This shield closes the back of a wheel motor to IP54 and carries the rotor's rear bearing, a 4 N m brake and an encoder board; 4,000 a year. Heights run outward from the housing's rear face (122 mm round, 110 over flats, bore 101, its mouth recessed to 104.6 mm and 1.2 mm deep for an O-ring 101 × 1.5 round the shield's spigot), angles from the line parallel to the flats. It meets a 28 × 8 bearing from −11 to −3 with a 1.4 mm wave washer outside; the brake at −4 (bore 36, body 74, M4 threads on 62 mm at 60°, 180°, 300°); on 113.5 mm, M5 tie screws 30° and 60° into each quarter, M4 threads at 50° and every 90°, a 4 mm dowel at 130°; the board at 3.7, holes at ±21 mm; a driver cover (bore 101, rim at 4.2, M3 screws on 96 mm at 45° and every 90°, O-ring 101 × 1.5); and a 21.5 × 8.2 mm plug that passes at 180°.

Three things must share one axis here: the bearing, the brake and the housing bore. I die-cast the shield in A380 for its hollow and bosses, then turn the bearing seat, the brake's 35.95 mm pilot and the 100.92 mm spigot in one chucking.

The spigot's 4 mm depth is also the floor's thickness, because the cast well goes down to the housing's face. A 1.6 mm lip behind the bearing seat backs the wave washer. Two posts hold the encoder board at 3.7 mm.

The lead slot is curved, 34° long between its end centres, and still 9.9 mm wide at its narrow end, so the 8.2 mm plug passes outside the brake. The cover's O-ring groove is 1.0 mm deep. With the 0.2 mm gap under the rim, that squeezes the 1.5 mm cord to 1.2 mm. A countersunk M4 jack hole at 310° helps to push the spigot out again.

CAD program (FreeCAD, mm):

```python
"""End shield."""

import math
import FreeCAD as App
import Part
from FreeCAD import Vector

PITCH = {2.5: 0.45, 3: 0.5, 4: 0.7, 5: 0.8, 6: 1.0}
TAP_DRILL = {2.5: 2.05, 3: 2.5, 4: 3.3, 5: 4.2, 6: 5.0}
CLEAR = {2.5: 2.9, 3: 3.4, 4: 4.5, 5: 5.5, 6: 6.6}
DRILL_POINT = 140
SLIP = 0.05  # play of a spigot, taken off the shaft
GLAND = 1.2
GLAND_D = 104.6
Z_FLANGE = 40
FLANGE_T = 6
Z_HOUSING = Z_FLANGE + FLANGE_T
BODY_D, BODY_FLATS, HOUSING_L = 122, 110, 61.5
REAR_BORE = 101
SPIGOT_L = 4
BODY_PCD = 113.5
TIE_SCREWS = [quarter + a for quarter in (0, 90, 180, 270) for a in (30, 60)]
SHIELD_SCREWS = (50, 140, 230, 320)
JACK_HOLE, JACK_SINK = 310, 5.2
CLOCK_PIN = 130
CLOCK_PIN_D = 4
ROTOR_OD = 28
ROTOR_W = 8
Z_REAR_BEARING = 96.5
WAVE_H = 1.4
BRAKE_PILOT = 36
BRAKE_PCD = 62
BRAKE_SCREWS = (60, 180, 300)
Z_SHIELD, SHIELD_T = Z_HOUSING + HOUSING_L, 4
LAND_D, LAND_H, WELL_D = 101, 2.2, 95
LEAD_SLOT_AT, LEAD_SLOT_W, LEAD_SLOT_FROM, LEAD_SLOT_ARC = 42.2, 10.4, 163, 34  # the motor's plugs pass through it
ENCODER_POST_AT, ENCODER_POST_H = 21, 3.7
INNER_DRAFT = 3
COVER_GAP = 0.2  # under its rim, which presses the O-ring into the end shield's groove
COVER_PCD = 96
COVER_SCREWS = (45, 135, 225, 315)
BOSS_D = 7


def polar(radius, angle, z=0):
    return Vector(radius * math.cos(math.radians(angle)), radius * math.sin(math.radians(angle)), z)


def on_circle(diameter, angles, z=0):
    return [polar(diameter / 2, a, z) for a in angles]


def chamfered(profile):
    """The corners (radius, z) of a turned profile, with its chamfers cut."""
    corners, points = [Vector(p[0] / 2, 0, p[1]) for p in profile], []
    for k, (p, corner) in enumerate(zip(profile, corners)):
        ways = (corners[k - 1], corners[(k + 1) % len(corners)])
        points += [corner + (way - corner).normalize() * p[2] for way in ways] if len(p) > 2 else [corner]
    return points


def turned(profile):
    points = chamfered(profile)
    section = Part.Face(Part.makePolygon(points + [points[0]]))
    return section.revolve(Vector(0, 0, 0), Vector(0, 0, 1), 360)


def cone_height(diameter):
    return diameter / 2 / math.tan(math.radians(DRILL_POINT / 2))


def drill_depth(size, depth):
    return depth + 2 * PITCH[size]


def tapped_hole(size, depth):
    """A blind thread that goes down from z = 0, with the tap drill's run-out below it."""
    core, deep = TAP_DRILL[size], drill_depth(size, depth)
    return turned([(0, 0), (size, 0), (size, -depth), (core, -depth), (core, -deep), (0, -deep - cone_height(core))])


REAR_MOUTH = Z_REAR_BEARING - Z_SHIELD
REAR_FLOOR = REAR_MOUTH + ROTOR_W + WAVE_H
LAND_TOP, COVER_THREAD, SHIELD_EYE, SHIELD_SPIGOT = SHIELD_T + LAND_H, 6.5, 20, REAR_BORE - 0.08
COVER_GLAND = (LAND_D - 0.1, GLAND_D)
GLAND_FLOOR = SHIELD_T + COVER_GAP - GLAND
SHIELD = [(ROTOR_OD, REAR_MOUTH, 0.5), (BRAKE_PILOT - SLIP, REAR_MOUTH, 0.8), (BRAKE_PILOT - SLIP, -SPIGOT_L), (SHIELD_SPIGOT, -SPIGOT_L, 0.4),
          (SHIELD_SPIGOT, 0), (BODY_D, 0, 0.4), (BODY_D, SHIELD_T, 0.4),
          (COVER_GLAND[1], SHIELD_T), (COVER_GLAND[1], GLAND_FLOOR), (COVER_GLAND[0], GLAND_FLOOR),
          (COVER_GLAND[0], LAND_TOP, 0.3), (SHIELD_EYE, LAND_TOP), (SHIELD_EYE, REAR_FLOOR), (ROTOR_OD, REAR_FLOOR)]
ENCODER_POSTS = [Vector(side * ENCODER_POST_AT, 0, 0) for side in (1, -1)]


def draft(height):
    return height * math.tan(math.radians(INNER_DRAFT))


def arc_wire(arcs):
    return Part.Wire([Part.Arc(*points).toShape() for points in arcs])


def well_outline(grow, z):
    """The well's rim, which bends around the cover's bosses with rounded corners"""
    rim, boss, corner = WELL_D / 2, BOSS_D / 2 + 0.3, 1.5
    at, reach = COVER_PCD / 2, rim - corner
    swing = math.degrees(math.acos((reach ** 2 + at ** 2 - (boss + corner) ** 2) / (2 * reach * at)))
    arcs = []
    for a in COVER_SCREWS:
        rounds = []
        for angle in (a - swing, a + swing):
            centre = polar(reach, angle, z)
            inward = (polar(at, a, z) - centre).normalize()
            middle = (polar(1, angle) + inward).normalize()
            rounds.append((polar(rim + grow, angle, z), centre + middle * (corner + grow), centre + inward * (corner + grow)))
        first, last = rounds
        arcs += [first,
                 (first[2], polar(at - boss + grow, a, z), last[2]),
                 (last[2], last[1], last[0]),
                 (last[0], polar(rim + grow, a + 45, z), polar(rim + grow, a + 90 - swing, z))]
    return arc_wire(arcs)


def slot_outline(width, z):
    start, end, half = LEAD_SLOT_FROM, LEAD_SLOT_FROM + LEAD_SLOT_ARC, width / 2
    middle, inner, outer = (start + end) / 2, LEAD_SLOT_AT - half, LEAD_SLOT_AT + half
    return arc_wire([
        (polar(outer, start, z), polar(outer, middle, z), polar(outer, end, z)),
        (polar(outer, end, z), polar(LEAD_SLOT_AT, end, z) + polar(half, end + 90), polar(inner, end, z)),
        (polar(inner, end, z), polar(inner, middle, z), polar(inner, start, z)),
        (polar(inner, start, z), polar(LEAD_SLOT_AT, start, z) + polar(half, start - 90), polar(outer, start, z)),
    ])


def shield_well():
    """The cast hollow on the driver's side, less its bosses, and the slot for the motor's leads"""
    height = LAND_TOP + 2
    well = Part.makeLoft([well_outline(0, 0), well_outline(draft(height), height)], True, True)
    for post in ENCODER_POSTS:
        well = well.cut(Part.makeCone(BOSS_D / 2, BOSS_D / 2 - draft(ENCODER_POST_H), ENCODER_POST_H, post))
    well = well.makeFillet(0.8, [e for e in well.Edges if e.BoundBox.ZMax < 0.1])
    slot = Part.makeLoft([slot_outline(LEAD_SLOT_W - 2 * draft(1 + SPIGOT_L), -SPIGOT_L), slot_outline(LEAD_SLOT_W, 1)], True, True)
    return well.fuse(slot)


def through_hole(diameter, place):
    return Part.makeCylinder(diameter / 2, 2 * BODY_D, Vector(place.x, place.y, -BODY_D))


shield = turned(SHIELD)
shield = shield.common(Part.makeBox(2 * BODY_D, BODY_FLATS, BODY_D, Vector(-BODY_D, -BODY_FLATS / 2, -BODY_D / 2)))
shield = shield.cut(shield_well())

holes = []
for diameter, angles, hole in ((BODY_PCD, TIE_SCREWS, CLEAR[5]), (BODY_PCD, SHIELD_SCREWS, CLEAR[4]),
                               (BODY_PCD, [CLOCK_PIN], CLOCK_PIN_D + 0.1), (BRAKE_PCD, BRAKE_SCREWS, CLEAR[4])):
    holes += [through_hole(hole, place) for place in on_circle(diameter, angles)]
for place in on_circle(BODY_PCD, [JACK_HOLE], SHIELD_T):
    holes.append(through_hole(4, place))
    sink = (JACK_SINK - 4) / 2
    holes.append(Part.makeCone(JACK_SINK / 2, 4 / 2, sink, place, Vector(0, 0, -1)))
holes += [through_hole(3, post) for post in ENCODER_POSTS]
holes += [tapped_hole(3, COVER_THREAD).translated(place) for place in on_circle(COVER_PCD, COVER_SCREWS, LAND_TOP)]
for hole in holes:
    shield = shield.cut(hole)

result = shield.removeSplitter()
Part.show(result)
```
